Two code-reading cameras sit back to back on a robot's centre line, one looking up and one down at the floor. Design what holds them. The datum is the middle of an 80 mm opening in the robot's floor, at the height of four bosses beside it, which are 40 mm above the ground. The bosses have M5 threads at x = ±60, y = ±24. Each camera weighs 160 g, has a body 52 mm square and is 38 mm tall from its mounting face to its lens. Its 4 mm thick ears have 4.5 mm holes at y = ±33. The lower lens must end 60 to 75 mm above the ground. Above the bosses there is 110 mm of height in all. The robot jolts over floor joints, and the cameras must come out as one unit. 1,500 a year.

A hat-shaped bracket straddles the opening and carries both cameras on one shelf. The shelf's top is 68 mm above the bosses. The upper camera then ends at 106 of the 110 mm allowed. The lower one hangs from 65.5, with its lens 67.5 mm above the ground.

Two 4.5 mm holes at y = ±33 serve both cameras: each screw passes one ear, the shelf and the other ear. The legs stand 88 mm apart inside, which leaves 18 mm beside the lower camera's body for fingers and cable. The feet have 5.5 mm holes over the bosses.

The strip is 80 mm wide and 2.5 mm thick, which is stiff for 320 g. It is laser-cut from galvanised sheet, so it needs no paint, and takes four right-angle bends with an inner radius of one thickness.

The model, in CadQuery:

```python
"""Camera bracket."""

import cadquery as cq

SIDES = (1, -1)  # left, right
CLEARANCE = {3: 3.4, 4: 4.5, 5: 5.5, 6: 6.6, 8: 9, 10: 11}
PAD_Z = 40
SHELF_T = 2.5
SHELF_FOOT = 26
CAMERA_SHELF_Z, CAMERA_LEG, CAMERA_EAR = 108, 44, 33
CAMERA_FEET = [(s * 60, y) for s in SIDES for y in (-24, 24)]
WIDTH = 80

top = CAMERA_SHELF_Z - PAD_Z
outer_leg = CAMERA_LEG + SHELF_T
foot_end = outer_leg + SHELF_FOOT - 4


def mirrored(points):
    return [*points, *((-x, y) for x, y in reversed(points))]


def at_corners(*corners):
    """Picks the edges that lie at the given (x, z) corners, on both sides."""
    return lambda e: (round(abs(e.Center().x), 3), round(e.Center().z, 3)) in corners


# hat section whose feet lie on z = 0
section = mirrored([
    (CAMERA_LEG, top - SHELF_T),
    (CAMERA_LEG, 0),
    (foot_end, 0),
    (foot_end, SHELF_T),
    (outer_leg, SHELF_T),
    (outer_leg, top),
])

bracket = cq.Workplane("XZ").polyline(section).close().extrude(WIDTH / 2, both=True)

# bends, to an inner radius of one thickness
bracket = (
    bracket.edges("|Y")
    .filter(at_corners((CAMERA_LEG, top - SHELF_T), (outer_leg, SHELF_T)))
    .fillet(SHELF_T)
)
bracket = (
    bracket.edges("|Y")
    .filter(at_corners((CAMERA_LEG, 0), (outer_leg, top)))
    .fillet(2 * SHELF_T)
)

# screw holes in the feet and in the shelf
result = (
    bracket
    .copyWorkplane(cq.Workplane("XY"))
    .pushPoints(CAMERA_FEET)
    .circle(CLEARANCE[5] / 2)
    .cutBlind(SHELF_T)
    .copyWorkplane(cq.Workplane("XY", origin=(0, 0, top)))
    .pushPoints([(0, s * CAMERA_EAR) for s in SIDES])
    .circle(CLEARANCE[4] / 2)
    .cutBlind(-SHELF_T)
)
```
